In a robot's wrist, a short shaft carries a mitre gear at one end and a spur gear at the other. Its two ball bearings need a holder that is assembled on the bench and then put into the wrist. Datum: the seat face in the aluminium wrist body, plus outward.
- Body: bore 46 mm, 50 mm deep; seat 82 mm across; four M5 threads on a 64 mm circle.
- Bearings: 15 × 32 × 9 mm, outer faces at −33 and +8 mm. A 23 mm collar on the shaft separates them.
- The spur gear, 86 mm across, runs from +9 mm. Nothing may reach it.
- The mitre gear, 42.8 mm across, ends at −33.5 mm. It goes in through the bore with the unit.
- The shaft transmits 12 N m at peak, reversing.
- Grease-lubricated.
- One for each robot, 800 a year.

Both bearings belong in one piece, so that their seats are ground in line and the mitre gear can be shimmed before the unit goes in. C45 steel holds the bearing fits better than the aluminium body would, as it expands like the bearings.

It is a turned sleeve 41 mm long. The seats are 0.012 mm under the bearings' 32 mm, a light press. Between them a 28 mm bore leaves two shoulders 23 mm apart, matching the shaft's collar. If the seats ran square into these shoulders, the grinding wheel would leave a radius there, and one over 0.3 mm, the least corner radius of these bearings, can hold the ring off. So each seat ends in a relief groove at its shoulder, 2 mm wide and 0.3 mm deep. That leaves 6.5 mm of ground seat behind the lead-in.

The spigot is 45.96 mm in diameter and 33 mm long, and slides into the 46 mm bore. An 80 mm flange, 8 mm thick, rests on the seat. The gear runs 1 mm above it, so the four M5 heads are sunk 5 mm and lie flush, with 3 mm of flange under them. Blackening gives light rust protection before the grease goes in.

The model, in CadQuery:

```python
"""Lay cartridge. z = 0 is the inner end of its spigot and z points outward; the seat face in the wrist body lies at z = 33."""

import math
import cadquery as cq

CLEAR = {3: 3.4, 4: 4.5, 5: 5.5, 6: 6.6, 8: 9, 10: 11, 12: 13.5, 16: 17.5, 20: 22}  # ISO 273, medium
HEAD = {3: 5.5, 4: 7, 5: 8.5, 6: 10, 8: 13, 10: 16, 12: 18, 16: 24, 20: 30}  # ISO 4762
LEAD_IN = 0.5
SLIP = 0.04  # by which a small spigot is under its bore
TIGHT = 0.012  # by which a bearing's journal is over size (m5) and its seat under size (M6); ground in steel, fine-bored in aluminium

CARTRIDGE_CIRCLE = 64
CARTRIDGE_BORE = 46
RELIEF = (32.6, 2)  # diameter and width of the groove at each seat's shoulder, where the grinding wheel runs out

spigot = (CARTRIDGE_BORE - SLIP) / 2
flange = 80 / 2
seat = (32 - TIGHT) / 2
relief = RELIEF[0] / 2
bore = 28 / 2

outside = [
    (spigot - LEAD_IN, 0),
    (spigot, LEAD_IN),
    (spigot, 33),
    (flange - LEAD_IN, 33),
    (flange, 33 + LEAD_IN),
    (flange, 41 - LEAD_IN),
    (flange - LEAD_IN, 41),
]
inside = [
    (seat + LEAD_IN, 0),
    (seat, LEAD_IN),
    (seat, 7),
    (relief, 7),
    (relief, 7 + RELIEF[1]),
    (bore, 7 + RELIEF[1]),
    (bore, 34 - RELIEF[1]),
    (relief, 34 - RELIEF[1]),
    (relief, 34),
    (seat, 34),
    (seat, 41 - LEAD_IN),
    (seat + LEAD_IN, 41),
]

result = (
    cq.Workplane("XZ")
    .polyline(outside + inside[::-1])
    .close()
    .revolve(360, (0, 0, 0), (0, 1, 0))
    .faces(">Z")
    .workplane(origin=(0, 0, 41))
    .polarArray(CARTRIDGE_CIRCLE / 2, 45, 360, 4)
    .cboreHole(CLEAR[5], math.ceil(HEAD[5] + 1), 5)
)
```
